- Job: the pivot on the non-driven side of a robot's shoulder fork. It joins the fork's side plate to the inner ring of a ball bearing.
- Side plate: 10 mm thick, with an 81 mm hole and six M4 threads on an 89 mm circle. A recess in its inner face, 122 mm across and 3.1 mm deep, leaves 6.9 mm for the threads. The part goes in from outside.
- Bearing: bore 80 mm, width 10; it begins 0.9 mm beyond the plate's inner face.
- The bearing's true centre may lie 0.2 mm off the middle of the plate's hole. The inner ring must be free to slide endwise as the arm warms.
- Cables pass through in a loose coil 65 mm across.
- Load: at most the arm's 140 N, with slow back-and-forth turning.
- 10 a year, indoors.

This is a flanged sleeve, turned from 6061. The flange is 98 mm across and 4 thick, and sits on the plate's outer face. The journal runs 21 mm from there: 10 through the plate, then across the full width of the bearing.

The journal is 79.95 mm after coating, so the ring can slide, in a warm arm too. A sliding ring would wear bare aluminium, hence hard anodising; the journal is turned 0.03 mm smaller to allow for it.

The slack of 0.05 mm allows for warming. The aluminium journal outgrows the steel ring by 0.009 mm per 10 °C, so a slack of 0.02 mm would be gone after 22 °C. With the journal at 79.92 mm as turned and 79.95 mm after coating, 0.02 mm is still left after 30 °C.

Centring is left to the bearing. The journal has 0.5 mm all round in the plate's hole and the 4.5 mm screw holes leave 0.25 mm round M4. The part finds its place with loose screws, which are then tightened, so the reducer opposite is not forced sideways.

The bore is 72 mm, which clears the cable coil and leaves a 4 mm wall. Both ends of the bore have 1.5 mm chamfers where cables touch.

The part in FreeCAD (millimetres):

```python
"""Shoulder trunnion. Hard anodised for the inner ring to float on. It finds its own centre in the bearing before its screws are drawn tight; z = 0 is the side plate's outer face, on which the flange sits; the journal points to -z."""

import math

import FreeCAD as App
import Part
from FreeCAD import Vector

CLEAR = {2: 2.4, 3: 3.4, 4: 4.5, 5: 5.5, 6: 6.6, 8: 9}
LEAD = 0.5  # lead-in chamfer of bores and spigots
SLIP = 0.05  # off a journal whose inner ring floats, with room for the aluminium to outgrow the steel ring when warm
HARD_COAT = 0.03  # what hard anodising adds to a diameter
TURRET_SIDE = 53
J2_BEARING = (80, 100, 10)
FORK = 54
PLATE_T = 10
TRUNNION = {"wall": 4, "flange": 9, "t": 4, "pcd": 9, "screws": 6}  # flange: over the journal's radius; pcd: over its diameter


def polar(r, angle):
    return r * math.cos(math.radians(angle)), r * math.sin(math.radians(angle))


def bolt_circle(pcd, n, start=0):
    return [polar(pcd / 2, start + 360 * k / n) for k in range(n)]


def profile(points):
    """A closed outline in the XZ plane. A third number chamfers that corner."""
    corners = [Vector(p[0], 0, p[1]) for p in points]
    outline = []
    for i, p in enumerate(points):
        corner = corners[i]
        if len(p) > 2:
            for neighbour in (corners[i - 1], corners[(i + 1) % len(corners)]):
                along = (neighbour - corner).normalize()
                outline.append(corner + along * p[2])
        else:
            outline.append(corner)
    return Part.Face(Part.makePolygon(outline + outline[:1]))


def turned(points):
    """A body of revolution about z from (radius, z) corners."""
    return profile(points).revolve(Vector(0, 0, 0), Vector(0, 0, 1), 360)


def trunnion_holes(bearing):
    return bolt_circle(bearing[0] + TRUNNION["pcd"], TRUNNION["screws"], 30)


bearing = J2_BEARING
gap = FORK - TURRET_SIDE  # from the side plate to the bearing's housing
t = TRUNNION["t"]
r = (bearing[0] - SLIP - HARD_COAT) / 2
bore = bearing[0] / 2 - TRUNNION["wall"]
rim = bearing[0] / 2 + TRUNNION["flange"]
end = -PLATE_T - gap - bearing[2]

trunnion = turned([(bore, t, 1.5), (rim, t, LEAD), (rim, 0), (r, 0), (r, end, LEAD), (bore, end, 1.5)])
holes = [Part.makeCylinder(CLEAR[4] / 2, t + 2, Vector(x, y, -1)) for x, y in trunnion_holes(bearing)]
trunnion = trunnion.cut(holes)

result = trunnion
Part.show(result)
```
